- Keeps chips and splash from riding into the housing beside a machine's door opening when the sliding door is pushed open. One is needed at each side.
- Door: its flat steel roof slides sideways under the housing's upright end wall, 363 mm by hand.
- Heights from the top of the door's roof: the end wall's lower edge is at 7 mm, its top at 54 mm.
- Depths from the machine's front: the door's roof is flat from 98 to 255 mm. The end wall covers it from 96 to 188 mm, and a door track begins at 190 mm.
- The wall's face toward the opening is free and flat.
- The door can lift by up to 1.5 mm on its rail.
- Steel chips, coolant and oil. The door should still move with about 30 N.
- 200 a year.

What has to be closed is a 7 mm slot between the end wall and the moving roof of the door. A flap of NBR does it, since this rubber withstands oil and coolant. It is cut by laser from 3 mm sheet, flat and with 4 mm corner radii, so one piece fits both sides.

The flap is 92 mm long, from 96 to 188 mm behind the machine's front, like the end wall. So it begins 2 mm before the flat roof does. If it began at 111 mm, chips and splash would still ride in at the front, through a slot 13 mm wide and 7 mm high. It is 51 mm high. The upper 45 mm are glued to the wall's face toward the opening, so chips are pushed off before the roof enters the housing.

The lower 6 mm hang free and stop 1 mm above the roof. Between its rounded corners it holds back anything thicker, without dragging on the door. If the door lifts by 1.5 mm, it touches the flap, and the rubber gives way where a steel edge would scratch the paint.

CAD program (OpenSCAD, mm):

```openscad
// Door wiper. x runs from the middle of its thickness, y from the machine's front, z up from the floor.
// The top of the door's roof lies at z = 1696, the second value of DOOR_Z.

$fn = 96;

SHEET = 2;
TOP = 1750;
ROOF_UNDER = TOP - SHEET;
FRONT_DEPTH = 190;
DOOR_Z = [445, 1696];

CHEEK_END = FRONT_DEPTH - SHEET;
WIPER_FRONT = 96;  // like the end wall, 2 before the door's roof becomes flat
THICKNESS = 3;
CORNER_R = 4;

// A rectangle over the spans u and v, with its corners rounded by r.
module oblong(u, v, r) {
    translate([u[0] + r, v[0] + r])
        offset(r = r)
            square([u[1] - u[0] - 2 * r, v[1] - v[0] - 2 * r]);
}

// The sketch lies in (y, z).
translate([-THICKNESS / 2, 0, 0])
    rotate([90, 0, 90])
        linear_extrude(height = THICKNESS)
            oblong([WIPER_FRONT, CHEEK_END], [DOOR_Z[1] + 1, ROOF_UNDER], CORNER_R);
```
